- The front face of a plotter's carriage, where the customer screws on a pen holder or small laser.
- Datum: the beam's centre; x right, y up. The plate's inner face is 15 ahead of it, the beam's own face 10.
- Tool: four M3 screws from the front, 16 wide × 20 high about the datum. It weighs 4 N, 20 ahead of the plate.
- Upper axles: M5 at (±33, 29.96), with 10 mm washers.
- Lower axles: at (±33, −29.96) in eccentric spacers, boss 7.12 × 2.5, offset 0.79 towards x = 0.
- A motor on the plate behind is held by M3 socket screws on a 31 square about (0, −38). A 2.5 mm key must reach them from the front.
- Nothing below y = −69, to leave room for the work.
- 2,000 a year; dry indoor use.

The tool's weight gives 4 × 20 = 80 N mm at the face, or about 4 N shared by the upper two screws. Acrylic carries that easily, so the plate is laser-cut from clear 8 mm sheet.

The four tool holes are drilled and tapped M3 right through, so the customer needs no nuts in the gap behind. A screw may come out at the back by up to 5 before it reaches the plane of the beam's face.

Upper axle holes are 5.3. The lower ones are 7.2, a turning fit for the eccentrics' bosses, and are set in to x = ±32.21 so that the axles stand at ±33 in mid-throw. Four plain 3.4 holes line up with the motor's screws and let the key through.

The plate is 80 wide, from 38 above the datum to 58 below. That leaves 7 beside each upper axle for its washer, and takes in the lowest key holes at −53.5.

CAD program (CadQuery, mm):

```python
"""Tool plate, x and y about the beam's centre; z = 0 is the inner face, 15 ahead of that centre, and z runs to the front. A hexagon key reaches the X motor's screws through the four plain holes"""

import cadquery as cq

GRID = 20
V_MOUTH = 9.2
PLATE_T = 8  # cast acrylic, bought to within 0.6 of its thickness: all screw lengths allow for that
M3_CLEAR = 3.4
M5_CLOSE = 5.3
WHEEL_D = 24
TREAD_W = 5.2
ECCENTRIC_THROW = 0.79
ECCENTRIC_HOLE = 7.2
PRELOAD = 0.04  # the eccentrics are turned until the wheels just drag, and each tyre's flanks then give about so much
AXLE_V = GRID + WHEEL_D / 2 - (V_MOUTH - TREAD_W) / 2 - PRELOAD  # from the rail's centre, with the wheel seated in the V
X_WHEELBASE = 66
MOTOR_HOLES = 31
X_MOTOR_V = 38
CARRIAGE_W, CARRIAGE_TOP, CARRIAGE_BOTTOM, CARRIAGE_R = 80, 38, -58, 4
TOOL_HOLES = (16, 20)  # tapped M3: the pen clip or laser holder screws on from the front


def square(pitch, at=(0, 0)):
    """Four places on a square or oblong about a centre."""
    a, b = pitch if isinstance(pitch, tuple) else (pitch, pitch)
    return [(at[0] + i * a / 2, at[1] + j * b / 2) for j in (1, -1) for i in (-1, 1)]


def axle_holes(plate, wheelbase):
    """Two holes for the upper axles, and two for the bosses of the lower axles' eccentrics."""
    return (
        plate.faces(">Z")
        .workplane(origin=(0, 0, PLATE_T))
        .pushPoints(square((wheelbase, 2 * AXLE_V))[:2])
        .hole(M5_CLOSE)
        .pushPoints(square((wheelbase - 2 * ECCENTRIC_THROW, 2 * AXLE_V))[2:])
        .hole(ECCENTRIC_HOLE)
    )


def carriage_blank():
    return (
        cq.Workplane("XY")
        .center(0, (CARRIAGE_TOP + CARRIAGE_BOTTOM) / 2)
        .rect(CARRIAGE_W, CARRIAGE_TOP - CARRIAGE_BOTTOM)
        .extrude(PLATE_T)
        .edges("|Z")
        .fillet(CARRIAGE_R)
    )


plate = axle_holes(carriage_blank(), X_WHEELBASE)
plate = (
    plate.faces(">Z")
    .workplane(origin=(0, 0, PLATE_T))
    .pushPoints(square(TOOL_HOLES))
    .hole(3)
    .pushPoints(square(MOTOR_HOLES, (0, -X_MOTOR_V)))
    .hole(M3_CLEAR)
)

result = plate
```
